This plate ties the drive and the ball guide of a small linear slide together and bolts to a flat machine bed; 2,000 are needed a year for indoor use. Measured from its motor end and centreline, a motor bracket stands on it from 0 to 15 mm and an end bracket from 194 to 203 mm, both 35 mm wide, each held by two M3 screws from below at 7.5 and 198.5 mm, 12.5 mm either side; two 2 mm dowels enter it 3 mm deep, at 2.5 mm on the left and 12.5 mm on the right, also 12.5 mm off centre. A 15 mm wide rail lies 2 mm lower than the brackets' feet, with five M3 screws from 21.5 mm at a pitch of 40 mm that reach 5 mm below it, and the bed's M3 screws come from above at 30 and 180 mm, 25 mm apart. The guide carries 300 N, and 135 N of thrust acts 27.5 mm above the feet.

The plate must hold two brackets and a rail in line and leave nothing proud underneath. I mill it from 6061 flat bar in two set-ups, top and underside, and anodise it.

It takes the brackets' own outline, 35 x 203 mm. The thickness follows from the rail screws: they need 5 mm of thread below the rail, so 6 mm stays under the groove, and the 2 mm groove makes 8 mm in all. The groove is 15.05 mm wide, so it aligns the rail along its whole length without a separate straight edge.

Bed and bracket screws have 3 mm heads, so their counterbores are 3.3 mm deep, from above and below respectively, and leave 4.7 mm under each head. The dowel holes are reamed 3 mm deep, with 0.6 mm more drilled for the reamer's end, and stay blind. Long edges carry 0.3 mm chamfers.

The model, in build123d:

```python
"""Base."""

from build123d import *

WIDTH = 35
SPAN = 179  # between the brackets
EDGE = 0.3  # chamfer on milled edges and at the mouths of seats
BURR = 0.15  # default size in mouth(); no hole in this plate uses it
M3_CLEAR = 3.4
M3_CBORE = 6
RAIL_W = 15
RAIL_PITCH = 40
RAIL_HOLES = 5
BRACKET_T = 15
END_T = 9
END_Y = BRACKET_T + SPAN
FOOT_X = 12.5
WINDOW_W = RAIL_W + 0.05
DOWEL_D = 2
DOWEL_L = 6
DOWEL_PITCH = 10
DOWEL_SPOTS = [(side * FOOT_X, (BRACKET_T + side * DOWEL_PITCH) / 2) for side in (-1, 1)]
DOWEL_DRILL = 1.9
REAMER_ROOM = 0.6
BASE_L = END_Y + END_T
BASE_T, GROOVE_DEPTH, BASE_CBORE_DEPTH = 8, 2, 3.3
MOUNT_YS = (30, 180)  # the host's M3 screws
RAIL_Z = BASE_T - GROOVE_DEPTH
RAIL_YS = [BASE_L / 2 + RAIL_PITCH * (k - (RAIL_HOLES - 1) / 2) for k in range(RAIL_HOLES)]
FOOT_SPOTS = [(x, y) for y in (BRACKET_T / 2, END_Y + END_T / 2) for x in (-FOOT_X, FOOT_X)]
MOUNT_SPOTS = [(x, y) for y in MOUNT_YS for x in (-FOOT_X, FOOT_X)]
HIGH = (Align.CENTER, Align.CENTER, Align.MAX)


def facing(origin, normal):
    """A work plane on a face; holes go in against its normal."""
    return Plane(origin, z_dir=normal)


def mouth(d, size=BURR):
    """The room of a chamfer at the mouth of a hole, from z = 0 downward."""
    with BuildPart() as room:
        Cone(d / 2, d / 2 + size, size, align=HIGH)
    return room.part


def dowel_hole(d, depth):
    """The room of a blind reamed hole with its lead-in, from z = 0 downward."""
    lead_in = mouth(d, EDGE)
    with BuildPart() as room:
        Cylinder(d / 2, depth, align=HIGH)
        Cylinder(DOWEL_DRILL / 2, depth + REAMER_ROOM, align=HIGH)
        add(lead_in)
    return room.part


pin_hole = dowel_hole(DOWEL_D, DOWEL_L / 2)
with BuildPart() as base:
    Box(WIDTH, BASE_L, BASE_T, align=(Align.CENTER, Align.MIN, Align.MIN))
    with Locations((0, BASE_L / 2, BASE_T)):
        Box(WINDOW_W, BASE_L, GROOVE_DEPTH, align=HIGH, mode=Mode.SUBTRACT)  # seat of the rail
    levels = base.edges().group_by(Axis.Z)
    chamfer(levels[0] + levels[-1], EDGE)
    with Locations(*[(0, y, RAIL_Z) for y in RAIL_YS]):
        Hole(3 / 2)  # M3
    with Locations(*[(x, y, BASE_T) for x, y in MOUNT_SPOTS]):
        CounterBoreHole(M3_CLEAR / 2, M3_CBORE / 2, BASE_CBORE_DEPTH)
    with Locations(*[facing((x, y, 0), (0, 0, -1)) for x, y in FOOT_SPOTS]):
        CounterBoreHole(M3_CLEAR / 2, M3_CBORE / 2, BASE_CBORE_DEPTH)
    with Locations(*[(x, y, BASE_T) for x, y in DOWEL_SPOTS]):
        add(pin_hole, mode=Mode.SUBTRACT)

result = base.part
```
